This part joins a soldering head's tilting arc plate to the block that grips the robot's vertical shaft. Depths are measured behind the shaft axis, heights above the tilt centre on that axis.

- Shaft block: 30 mm wide, heights 231 to 245. Shoulders at depth 24.5; a central tongue 14.9 wide runs back to 29.5, with two M3 threads at ±4, height 238.
- A strap on each side needs an M3 fixing at depth 36.5, height 238.
- Arc plate: mean radius 200, 30 wide, back face at depth 35.5. Its back has a concentric groove 7 wide and 1.7 deep.
- A key in the arc takes two M4 screws from behind, 18 apart on the 200 radius.
- The arc must stay on centre while the key is loose.
- Load: 10 N at the tilt centre, any direction.
- Nothing beyond depth 55, screw heads included.
- 800 a year.

The fore-and-aft load sets the layout: 10 N x 238 mm is 2.4 N m trying to pitch this part off the block. Two ears, 7 mm proud, straddle the tongue and bear on the block's shoulders. M3 screws from behind pull them tight, their heads sunk in counterbores. The fork is 15 mm wide, 0.1 mm over the tongue, with a lead-in.

It is milled from 6061-T6 and anodised. The body is 10 mm thick, stepped down to 6 mm where the arc lies, which keeps the back at depth 41.5. At the M4 holes the section is 21 x 6 mm, so 2,000 N mm gives 2,000 / 126 = 16 MPa.

A curved rib, 6.96 mm wide and 1.5 mm high, guides the arc by its groove. It stays 0.2 mm off the groove's floor, so the flat faces clamp. The step's outer shoulder also stands 0.2 mm clear, leaving the rib alone to set the centre.

The model, in CadQuery:

```python
"""Hanger. Origin on the back, behind the middle of the key: depth 41.5, height 200. y points up, z forward to the shaft."""

import math
import cadquery as cq

BREAK = 0.3  # edge break
FIT = 0.04  # play of a sliding or located fit
PITCH = {2: 0.4, 2.5: 0.45, 3: 0.5, 4: 0.7}
CLEAR = {2: 2.4, 2.5: 2.9, 3: 3.4, 4: 4.5}
COUNTERBORE = {2: (4.4, 2.1), 2.5: (5, 5.5), 3: (6.5, 3.2), 4: (7.5, 4.2)}
CLOSE_COUNTERBORE = 6  # for M3 heads that stand side by side
MOUTH = 1.25  # countersink of a tapped hole, in diameters
RUN_ON = 3  # pitches that a blind hole is drilled past its thread
DRILL_POINT = 118
LEAD_IN = 0.5
ARC_R, ARC_W, ARC_T = 200, 30, 8  # thickness
KEY_SCREWS = 18
RIB_W = 7
RIB_H = 1.5
CLAMP_W = 30
CLAMP_H = 14
CLAMP_R = 231
TONGUE_W = 15
EAR_H = 7
EAR_ROUND = 3
TONGUE_SCREW_X = 4
HANGER_T, HANGER_STEP, HANGER_TAIL, STEP_GAP = 10, 4, 14, 0.2
STRAP_W = 14
STRAP_SCREWS = (7.5, 18.5, 36.5)
STRAP_THREAD = 5.5
BASE_T = 8
REBATE = 1
SLIDE_T = 8
SLIDE_FRONT = 12
SLIDE_GAP = 0.5
SLIDE_BACK = SLIDE_FRONT + SLIDE_T
BASE_FRONT = SLIDE_BACK + SLIDE_GAP
BASE_BACK = BASE_FRONT + BASE_T
ARC_BACK = BASE_BACK - REBATE + ARC_T
HANGER_FRONT = ARC_BACK - HANGER_STEP
HANGER_BACK = HANGER_FRONT + HANGER_T
TONGUE_SCREWS = [s * TONGUE_SCREW_X for s in (-1, 1)]
HANGER_TONGUE_HOLES = [(x, CLAMP_R + CLAMP_H / 2 - ARC_R) for x in TONGUE_SCREWS]
KEY_HOLES = [(s * KEY_SCREWS / 2, math.sqrt(ARC_R**2 - KEY_SCREWS**2 / 4) - ARC_R) for s in (-1, 1)]


def point_of(d):
    return d / 2 / math.tan(math.radians(DRILL_POINT / 2))


def tapped(m, depth, origin):
    """A blind tapped hole that enters at the origin and runs towards -x."""
    drill = m - PITCH[m]
    drilled = depth + RUN_ON * PITCH[m]
    return (
        cq.Workplane("XY", origin=origin)
        .polyline([
            (0, 0),
            (0, MOUTH * m / 2),
            (-(MOUTH - 1) * m / 2, m / 2),
            (-depth, m / 2),
            (-depth, drill / 2),
            (-drilled, drill / 2),
            (-drilled - point_of(drill), 0),
        ])
        .close()
        .revolve(360, (0, 0), (1, 0))
    )


under, top = CLAMP_R - ARC_R, CLAMP_R + CLAMP_H - ARC_R

body = (
    cq.Workplane("XY", origin=(0, -HANGER_TAIL, 0))
    .box(CLAMP_W, HANGER_TAIL + top, HANGER_T + EAR_H, centered=(True, False, False))
    .faces("<Z or >Z")
    .edges()
    .chamfer(BREAK)
)

front = cq.Workplane("XY", origin=(0, 0, HANGER_T))
body = body.cut(front.rect(CLAMP_W, 2 * under).extrude(EAR_H))
body = body.cut(front.rect(TONGUE_W, 2 * top).extrude(EAR_H))

# lead-in of the fork
lead_in = (
    cq.Workplane("XZ")
    .pushPoints([(s * TONGUE_W / 2, HANGER_T + EAR_H) for s in (-1, 1)])
    .polygon(4, 2 * LEAD_IN)
    .extrude(-top)
)
body = body.cut(lead_in)
body = body.faces(">Z").edges("<Y").fillet(EAR_ROUND)

step = (
    cq.Workplane("XY", origin=(0, -ARC_R, HANGER_T - HANGER_STEP))
    .circle(ARC_R + ARC_W / 2 + STEP_GAP)
    .extrude(HANGER_STEP)
)
body = body.cut(step)

# the rib that keeps the arc on its centre while the key is loose
rib = (
    cq.Workplane("XY", origin=(0, -ARC_R, HANGER_T - HANGER_STEP))
    .circle(ARC_R + (RIB_W - FIT) / 2)
    .circle(ARC_R - (RIB_W - FIT) / 2)
    .extrude(RIB_H)
    .intersect(cq.Workplane("XY").box(CLAMP_W, ARC_W, 2 * HANGER_T))
)
body = body.union(rib)

body = (
    body.copyWorkplane(cq.Workplane("back"))
    .pushPoints(KEY_HOLES)
    .hole(CLEAR[4], HANGER_T)
    .copyWorkplane(cq.Workplane("back"))
    .pushPoints(HANGER_TONGUE_HOLES)
    .cboreHole(CLEAR[3], CLOSE_COUNTERBORE, COUNTERBORE[3][1], HANGER_T)
)

strap_hole = tapped(3, STRAP_THREAD, (CLAMP_W / 2, under + STRAP_W / 2, HANGER_BACK - STRAP_SCREWS[2]))
result = body.cut(strap_hole).cut(strap_hole.mirror("YZ"))
```
